Design the inner wall of the water jacket round an evaporation cell that gives off up to 500 W; the cell must draw out through a port of 66 mm bore, and 60 jackets are built a year. Distances count inward from the sealing face of the cell's flange: a tube of 60 mm bore and 62 mm outside closes the jacket from 123 to 228 mm, and two 5 mm water pipes come from the flange, 27 mm to either side of the axis, one opening at 123 mm and the other at 215 mm. A hot foil 46 mm across stands inside and must not be touched, the water has 3 bar above the room's pressure, and all other surfaces are in a vacuum of 5e-11 mbar and are baked at 200 °C.

Water next to ultra-high vacuum calls for few joints. Wall, front collar and rear rim are therefore turned in one piece from 304L hollow bar, and only the outer tube and the pipes are welded on.

The 46.8 mm bore leaves 0.4 mm round the hot foil. The wall is 1 mm thick, 48.8 mm outside, so the water has a gap of 5.6 mm, in which the 5 mm feed pipe can run to the hot end.

Water at 3 bar and the room's air together press inward with 0.4 MPa: 0.4 × 24.4 / 1 = 10 MPa. Over about 0.0147 m² the 500 W costs only some 2 K across this wall.

The outer tube slips over a front collar 59.9 mm across and 3 mm long, and butts against a rear rim 62 mm across and 5 mm thick. Two 5.1 mm holes in the rim take the pipes. At 62 mm, the jacket passes its port with 2 mm all round.

The model, in CadQuery:

```python
"""Jacket sleeve. z = 0 is its hot end, 228 mm inward from the flange's sealing face; +z points to the flange."""

import cadquery as cq

CELL_CAN_D = 46
JACKET_LENGTH = 110
JACKET_D = 62
WATER_PIPE_D = 5
WATER_PIPE_X = 27

WATER_PIPES = [(-WATER_PIPE_X, 0), (WATER_PIPE_X, 0)]

bottom_flange = cq.Workplane("XY").circle((JACKET_D - 2.1) / 2).extrude(3)
top_flange = cq.Workplane("XY", origin=(0, 0, JACKET_LENGTH - 5)).circle(JACKET_D / 2).extrude(5)

result = (
    cq.Workplane("XY")
    .circle(48.8 / 2)
    .extrude(JACKET_LENGTH)
    .union(bottom_flange)
    .union(top_flange)
    .faces(">Z")
    .workplane(origin=(0, 0, JACKET_LENGTH))
    .hole(CELL_CAN_D + 0.8)
    .faces(">Z")
    .workplane(origin=(0, 0, JACKET_LENGTH))
    .pushPoints(WATER_PIPES)
    .hole(WATER_PIPE_D + 0.1, 5)
)
```
